- Lower half of a desktop robot arm's base. It holds a Raspberry Pi 4B and passes up to 3 N m from the arm to the board below.
- Datum: turning axis x = y = 0, underside z = 0, front -y.
- Computer: board underside at z 13.8; holes at x ±24.5, y 27.5 and -30.5, with M2.5 studs reaching 3.4 below.
- Its sockets: front, from z 15.4, USB at x -19 and -1 (14.6 wide), Ethernet at x 17.75 (16 wide). Left, USB-C y 19.8, HDMI y 5 and -8.5, audio y -23. Memory card at the back, x 0, under the board.
- Housing above: seam at z 31.3, drum radius 44.8, socket block x ±31.8 to y -57. Its bosses for 2.5 mm screws: (±39.5, -10), (±15, 37.9). A rebate inside the block's two front corners, out to x ±30.9 and y -56.1 and up to z 33, takes a locating tongue.
- Mounting board: screws at x ±40, y -51.5 and 40, or toy-brick pins (4.8 holes, 8 mm grid).
- Footprint within 120 x 120. Dry rooms. 3,000 a year.

Sockets on three sides, posts and pin holes in one piece call for a moulding, in PC-ABS. The wall is 2 mm at the rim and thickens to about 2.6 at the floor with the draft. The front sockets sit in notches open to the rim, so they need no slide; the left side and the card window do.

USB-C and both HDMI sockets share one opening, about 41 x 11 mm, which leaves room for the plugs' grips. One housing screw stands right above it, so the screw heads seat up at z 23.5. They hang down to 21.4, which clears an HDMI plug's grip up to 8.8 mm high, with its middle at z 17.

The computer's studs have machine threads, so its four 6.2 mm posts take brass heat-set inserts. The foot is 4 mm high but cored from below to a 2.2 mm floor, with pads round the screw holes. Six pin holes end at 7.2 mm, where a pin's lip can spring out.

The air slot in the floor opens inside the foot's rim. If that rim were closed, a flat mounting board would shut the slot, and air would come in only through the walls. So the back of the rim has a notch at x 0, 20 mm wide and 1.8 high, which lets air in through 36 mm². It is open below, so it needs no slide.

The part in build123d (millimetres):

```python
"""Base tub."""

import functools
import math
from build123d import *

WALL = 2
CORNER, ROOT = WALL / 2, WALL / 4  # radii in the corners between walls, and at the roots of ribs and posts
SLOPE, PIN_SLOPE = 0.012, 0.01  # draft of walls (0.7 degrees) and of holes
LIP_HIGH = 1.5
PIN_HOLE = 4.8
PIN_GRID = 8
PIN_COLLAR = 6.2
PIN_COLLAR_DEEP = 0.8
PIN_CATCH = 7.2
INSERT_D = 3.5
BOARD = 1.6
DRUM_R, BLOCK_HALF, FRONT_Y, BASE_TOP, SEAM_Z = 45.2, 32.2, -57.4, 84.5, 31.3
DRUM_ROUND, BLOCK_ROUND = 3, 7
FOOT_HALF, FOOT_THICK, FOOT_ROUND = 45.6, 4, 4
FOOT_HOLES, FOOT_HOLE = [(x, y) for x in (-40, 40) for y in (-51.5, 40)], 4
BASE_PINS = [(x * PIN_GRID, y * PIN_GRID) for x in (-2, 2) for y in (-4, -2, 2)]
BASE_SCREWS = [(-39.5, -10), (39.5, -10), (-15, 37.9), (15, 37.9)]
BASE_SCREW_SEAT = 23.5
PI_REAR = 31
PI_TOP = 15.4
PI_HOLES = [(x, PI_REAR - u) for x in (-24.5, 24.5) for u in (3.5, 61.5)]  # HAT pattern 58 x 49
USB_X = (-19, -1)
USB_WIDE = 14.6
LAN_X = 17.75
LAN_WIDE = 16
USB_C_Y, HDMI_Y, AUDIO_Y = PI_REAR - 11.2, (PI_REAR - 26, PI_REAR - 39.5), PI_REAR - 54
PLUG_ROOM = 6.5  # half the width of a plug's moulded grip
SIDE_WINDOW = (HDMI_Y[1] - PLUG_ROOM, USB_C_Y + PLUG_ROOM, PI_TOP - 3, BASE_SCREW_SEAT - 0.05)  # one opening for USB-C and both HDMI
CARD_WINDOW = (-9.5, 9.5, FOOT_THICK + 1, PI_TOP + 1.1)  # in the back, for a microSD card and a fingertip
AUDIO_HOLE, AUDIO_Z = 10, PI_TOP + 3
VENTS = [4.5 * k for k in range(-2, 3)]
VENT_WIDE = 2
PIN_SPOTS = [((i + j) * PIN_GRID / math.sqrt(2), (i - j) * PIN_GRID / math.sqrt(2)) for i in (-1, 0, 1) for j in (-1, 0, 1)]
CENTRE = [(0, 0)]
DOWN = Vector(0, 0, -1)
CUT, ASIDE = Mode.SUBTRACT, Mode.PRIVATE


def belt(circles):
    """The outline that a belt takes round circles (x, y, r), listed anticlockwise."""
    pairs = list(zip(circles, circles[1:] + circles[:1]))
    with BuildSketch() as sketch:
        if len(circles) == 1:
            with Locations(circles[0][:2]):
                Circle(circles[0][2])
        else:
            turns = [math.atan2(b[1] - a[1], b[0] - a[0]) - math.acos((a[2] - b[2]) / math.dist(a[:2], b[:2])) for a, b in pairs]
            rim = lambda c, t: (c[0] + c[2] * math.cos(t), c[1] + c[2] * math.sin(t))
            with BuildLine():
                for (a, b), t0, t1 in zip(pairs, turns[-1:] + turns, turns):
                    ThreePointArc(rim(a, t0), rim(a, t0 + (t1 - t0) % math.tau / 2), rim(a, t1))
                    Line(rim(a, t1), rim(b, t1))
            make_face()
    return sketch.sketch


def inset(circles, by):
    return [(x, y, r - by) for x, y, r in circles]


def oblong(x0, x1, y0, y1, r=0.5):
    return [(x0 + r, y0 + r, r), (x1 - r, y0 + r, r), (x1 - r, y1 - r, r), (x0 + r, y1 - r, r)]


def slot(x, y, long, wide, r=0.5):
    return oblong(x - long / 2, x + long / 2, y - wide / 2, y + wide / 2, r)


def stack(*levels, on=Plane.XY, mode=Mode.ADD):
    """Straight flanks from outline to outline; a level is (height, circles)."""
    return loft([on.offset(z) * belt(circles) for z, circles in levels], ruled=True, mode=mode)


def prism(circles, tip, root, on=Plane.XY, mode=Mode.ADD, slope=SLOPE):
    """A drafted rib, boss or pocket that has this outline at its tip (a pocket's floor) and widens toward its root."""
    return stack((tip, circles), (root, inset(circles, -slope * abs(root - tip))), on=on, mode=mode)


def cones(points, z0, d0, z1, d1, on=Plane.XY, mode=Mode.ADD):
    (z0, d0), (z1, d1) = sorted([(z0, d0), (z1, d1)])
    with BuildPart() as feature:
        with Locations(on.offset((z0 + z1) / 2)), Locations(*points):
            Cylinder(d0 / 2, z1 - z0) if d0 == d1 else Cone(d0 / 2, d1 / 2, z1 - z0)
    return feature.part if mode == ASIDE else add(feature.part, mode=mode)


def bosses(points, d, tip, root, on=Plane.XY, mode=Mode.ADD):
    return cones(points, tip, d, root, d + 2 * SLOPE * abs(root - tip), on, mode)


def holes(points, d, mouth, end, on=Plane.XY, lead_in=0, slope=0):
    """Holes of this size at their mouth."""
    cones(points, mouth, d, end, d - 2 * slope * abs(end - mouth), on, CUT)
    if lead_in:
        cones(points, mouth, d + 2 * lead_in, mouth + math.copysign(1.2 * lead_in, end - mouth), d - 0.4 * lead_in, on, CUT)


def cored(points, d, mouth, end, on=Plane.XY, lead_in=0):
    """Drafted holes of this size at their narrow end."""
    holes(points, d + 2 * PIN_SLOPE * abs(end - mouth), mouth, end, on, lead_in, PIN_SLOPE)


def block(x0, x1, y0, y1, z0, z1, mode=Mode.ADD):
    with BuildPart() as feature:
        with Locations(((x0 + x1) / 2, (y0 + y1) / 2, (z0 + z1) / 2)):
            Box(abs(x1 - x0), abs(y1 - y0), abs(z1 - z0))
    return feature.part if mode == ASIDE else add(feature.part, mode=mode)


def coved(room, way, r=CORNER):
    """A room with a radius round its floor, which is the face that lies furthest this way."""
    return room.fillet(r, room.faces().sort_by(Axis((0, 0, 0), way))[-1].edges())


def blend(r=CORNER):
    """Rounds the corners in which the last feature meets the piece."""
    fillet(edges(Select.NEW), r)


def pin_holes(face, inward, recessed, spots=PIN_SPOTS):
    """Holes for toy-brick pins, which end where a pin's lip springs out; some have a recess for its collar."""
    cored(spots, PIN_HOLE, face, face + inward * PIN_CATCH)
    cored(recessed, PIN_COLLAR, face, face + inward * PIN_COLLAR_DEEP)


def drum(by):
    return [(0, 0, DRUM_R - by)]


def socket_block(by):
    return oblong(by - BLOCK_HALF, BLOCK_HALF - by, FRONT_Y + by, 0, 1.2)


def base_plan(z0, by0, z1, by1, mode=Mode.ADD):
    """Drum and socket block together, from one inset to another."""
    return [stack((z0, outline(by0)), (z1, outline(by1)), mode=mode) for outline in (drum, socket_block)]


@functools.cache
def base_skin(by):
    """The outer form of tub and housing, or what lies a distance inside it."""
    top = BASE_TOP - by
    with BuildPart() as round_part:
        cones(CENTRE, 0, 2 * (DRUM_R - by), top, 2 * (DRUM_R - by - SLOPE * top))
        fillet(round_part.edges().sort_by(Axis.Z)[-1], DRUM_ROUND - by)
    with BuildPart() as square_part:
        with BuildSketch():
            with Locations((0, (FRONT_Y + by) / 2)):
                Rectangle(2 * (BLOCK_HALF - by), -FRONT_Y - by)
        extrude(amount=top, taper=math.degrees(math.atan(SLOPE)))
        fillet(square_part.edges().group_by(Axis.Z)[-1].filter_by(Axis.Y), BLOCK_ROUND - by)
        front = square_part.faces().sort_by(Axis.Y)[0]
        fillet([e for e in front.edges() if e.center().Z > 1], CORNER if by else 0.8)
    form = round_part.part + square_part.part
    if by:
        return form
    creases = [edge for edge in new_edges(round_part.part, square_part.part, combined=form) if edge.length > top / 2]
    return form.fillet(CORNER, creases)  # a sharp crease between drum and block would be a notch


@functools.cache
def tub_room():
    first, second = base_plan(FOOT_THICK, WALL + 0.7, SEAM_Z + 3, WALL + 0.35, ASIDE)
    return coved(first + second, DOWN)


def wall_posts(d, tip, root):
    """Posts for the base's screws, whose flanks run square into the wall."""
    for x, y in BASE_SCREWS:
        add(prism([(x, y, d / 2), (1.1 * x, 1.1 * y, d / 2)], tip, root, mode=ASIDE) & base_skin(1))


def side_windows():
    """The openings for USB-C, both HDMI and the audio plug, cut along x."""
    return [prism(oblong(*SIDE_WINDOW, 1.5), -30.9, -60, Plane.YZ, ASIDE, PIN_SLOPE), cones([(AUDIO_Y, AUDIO_Z)], -30.9, AUDIO_HOLE - 0.3, -60, AUDIO_HOLE + 0.3, Plane.YZ, ASIDE)]


def card_window():
    """For the memory card, cut along y."""
    return prism(oblong(*CARD_WINDOW, 1.5), 5 - DRUM_R, -60, Plane.XZ, ASIDE, PIN_SLOPE)


def port_notch(x, wide, floor):
    return prism(slot(x, FRONT_Y + 1, wide + 0.5, 8), floor, SEAM_Z + 3, mode=CUT, slope=PIN_SLOPE)


@functools.cache
def make_base_tub():
    with BuildPart() as part:
        add(base_skin(0) - block(-60, 60, -70, 60, SEAM_Z, 99, ASIDE))
        foot = oblong(-FOOT_HALF, FOOT_HALF, FRONT_Y, FOOT_HALF, FOOT_ROUND)
        stack((0, foot), (FOOT_THICK, inset(foot, SLOPE * FOOT_THICK)))
        # a tongue in the socket block locates the housing
        tongue = stack((SEAM_Z - 1, socket_block(1.45)), (SEAM_Z + LIP_HIGH, socket_block(1.5)), mode=ASIDE)
        add(tongue & block(-40, 40, -70, -38, 0, 99, ASIDE))
        add(tub_room(), mode=CUT)
        block(-27.5, 27.5, -70, -50, SEAM_Z, 40, CUT)
        # the underside is cored out between its rim and pads
        stack((-1, inset(foot, 2.2)), (FOOT_THICK - 2.2, inset(foot, 2.3)), mode=CUT)
        bosses(FOOT_HOLES, 9, 0, 3)
        cored(FOOT_HOLES, FOOT_HOLE, 0, FOOT_THICK)
        bosses(BASE_PINS, PIN_COLLAR + 2.2, 0, 3)
        bosses(BASE_PINS, 7.2, PIN_CATCH, 3)
        pin_holes(0, 1, BASE_PINS, BASE_PINS)
        # posts for the computer
        bosses(PI_HOLES, 6.2, PI_TOP - BOARD, 3)
        blend(ROOT)
        holes(PI_HOLES, INSERT_D, PI_TOP - BOARD, FOOT_THICK, slope=PIN_SLOPE)
        # posts for the housing's screws
        wall_posts(5.6, SEAM_Z, 3)
        wall_posts(7.6, BASE_SCREW_SEAT + 2, 0)
        bosses(BASE_SCREWS, 5.1, BASE_SCREW_SEAT, -1, mode=CUT)
        cored(BASE_SCREWS, 2.7, SEAM_Z, BASE_SCREW_SEAT)
        for x in USB_X:
            port_notch(x, USB_WIDE, PI_TOP - 0.2)
        port_notch(LAN_X, LAN_WIDE, PI_TOP - 0.2)
        add([*side_windows(), card_window()], mode=CUT)
        # air comes in at the back, and from below through a notch in the foot's rim
        prism(slot(0, PI_REAR + 3, 15, 11, 2), 0, FOOT_THICK + 0.5, mode=CUT)
        prism(slot(0, FOOT_HALF, 20, 8), FOOT_THICK - 2.2, -1, mode=CUT)
        for x in VENTS:
            prism(slot(x, DRUM_R - 1, VENT_WIDE, 8), SEAM_Z - 12, SEAM_Z + 1, mode=CUT)
    return part.part


result = make_base_tub()
```
